In a pool cleaner a round pod hangs through a tube in the dirt tray. Water drawn up between them bypasses the filters' inlets, and this part has to stop it.

- Datum: the common axis and the tube's top face.
- The tube's top spans radius 49.0 to 50.2 mm.
- A filter hub lies level with it, from radius 50.6 mm outward. The slit between them must be closed too.
- The pod has a flat downward shoulder from radius 48.1 to 51.8 mm. It comes to rest 2.8 mm above the tube's top.
- Heights may vary by a few tenths of a millimetre.
- The owner lifts the pod off at every emptying; the part must stay on the pod, and closing must take little force.
- Chlorinated water, suction of up to 0.05 bar.
- Yearly need: 40,000.

One flat ring can cover the tube's top, the slit and the edge of the filter hub together. It spans radius 48.2 to 52.4 mm, so it starts just outside the pod's wall and reaches 1.8 mm over the hub. The shoulder ends at 51.8 mm, so 1.2 mm of that is pressed on the hub, and the outer 0.6 mm has nothing above it.

The ring is 4 mm thick in a gap of 2.8 mm, a squeeze of 30%. If the heights differ by 0.3 mm, it is still squeezed by more than 20%. Solid rubber squeezed that far would push the pod up; soft foam closes with little force. The foam has closed cells, because open ones would let water through.

It is die cut from self-adhesive sheet, which gives the ring its thickness and its fastening at once. The adhesive side goes on the pod's shoulder, so the seal lifts away with the pod and leaves the tube's top free to be rinsed.

The part in OpenSCAD (millimetres):

```openscad
// Tube seal.
// Ring of closed-cell foam under the pod's shoulder, squeezed 30%: it keeps the pump from drawing through the tray's tube.
// Drawn unsqueezed, adhesive side up; its underside, z = 0, lies on the tube's top once the pod is down.

$fn = 192;

TUBE_SEAL_T = 4;
TUBE_SEAL_R0 = 48.2;
TUBE_SEAL_R1 = 52.4;

module tube_seal() {
    linear_extrude(TUBE_SEAL_T)
        difference() {
            circle(TUBE_SEAL_R1);
            circle(TUBE_SEAL_R0);
        }
}

tube_seal();
```
